A flat deck inside a blimp's basket carries battery, ballast and two circuit boards. Datum: its centre, x ahead, y to port, in mm.

- It rests on four M2.5 posts on 90 × 64. The basket's inside radius at its underside is 71.
- Ribs stand at x = ±53.5, and motor leads pass down beyond them.
- Battery, 105 × 34 × 16 and 125 g, at the centre, over steel plates of 72 × 41 and 90 g in all, notched to a width of 34.8 where the strap runs. A strap 16 wide and 1.2 thick goes round all of it and the deck, 34.8 wide inside.
- Power board: M2.5 on 72 × 26, at y = 38.
- Computer: M2.5 on 58 × 23, at y = -37.
- Eight 1.8 mm wires come up at the port edge near x = 3, in pairs that end in plugs of 10.2 × 5.2. The computer's lead goes down near (41, -43), with a plug of 9.4 × 3.6 at its lower end.

It must not conduct, and it must be light. Dry halls, 5 a year.

A flat part that must insulate and stay stiff under 0.25 kg, boards included, is a sheet part. Phenolic laminate 1.5 mm thick is routed and drilled in one setting; printing would gain nothing on a flat plate.

The outline is a circle of 69 mm radius, which leaves about 2 mm to the basket's wall. It is cut straight at x = ±53, half a millimetre inside the ribs, so the motor leads have their way down at both ends.

Twelve 2.7 mm holes take the posts and the two boards. Two slots of 20 × 3 mm, 18.8 mm each side of the centre, pass the strap so that it lies close against the battery. Four large windows under the boards and the battery save weight and stay clear of the screws. A 34 × 6 mm window at the port edge passes the eight wires and, one at a time, their four plugs, and one of 12 × 8 mm the plug of the computer's lead. Inner corners are rounded, so a cutter can make them.

The model, in OpenSCAD:

```openscad
// Tray.

$fn = 96;

TRAY_T = 1.5;
TRAY_R = 69;
TRAY_HALF_L = 53;
TRAY_CORNER = 5;
POSTS = [90, 64];
M25_HOLE = 2.7;
TRAY_WINDOWS = [[2, 37, 58, 26], [0, -36, 46, 18], [-30, 0, 32, 20], [30, 0, 32, 20], [0, -18.8, 20, 3], [0, 18.8, 20, 3],
                [41, -43, 12, 8], [3, 59.5, 34, 6]];  // x, y, length, width: under the boards, under the battery, strap, and ways that pass the plugs
TRAY_WINDOW_R = 3;
COMPUTER_Y = -37;
COMPUTER_HOLES = [58, 23];
POWER_Y = 38;
POWER_HOLES = [72, 26];

function corners(pitch, y = 0) =
    [for (sx = [-1, 1], sy = [-1, 1]) [sx * pitch[0] / 2, y + sy * pitch[1] / 2]];

TRAY_HOLES = concat(corners(POSTS), corners(COMPUTER_HOLES, COMPUTER_Y), corners(POWER_HOLES, POWER_Y));

module rounded_rectangle(length, width, r) {
    offset(r = r)
        square([length - 2 * r, width - 2 * r], center = true);
}

module outline() {
    // drawn smaller by the corner radius, then grown to round the corners
    offset(r = TRAY_CORNER)
        intersection() {
            circle(TRAY_R - TRAY_CORNER, $fn = 360);
            square([2 * (TRAY_HALF_L - TRAY_CORNER), 3 * TRAY_R], center = true);
        }
}

module tray() {
    linear_extrude(TRAY_T)
        difference() {
            outline();
            for (w = TRAY_WINDOWS)
                translate([w[0], w[1]])
                    rounded_rectangle(w[2], w[3], min(TRAY_WINDOW_R, w[3] / 2 - 0.1));
            for (p = TRAY_HOLES)
                translate(p)
                    circle(d = M25_HOLE);
        }
}

tray();
```
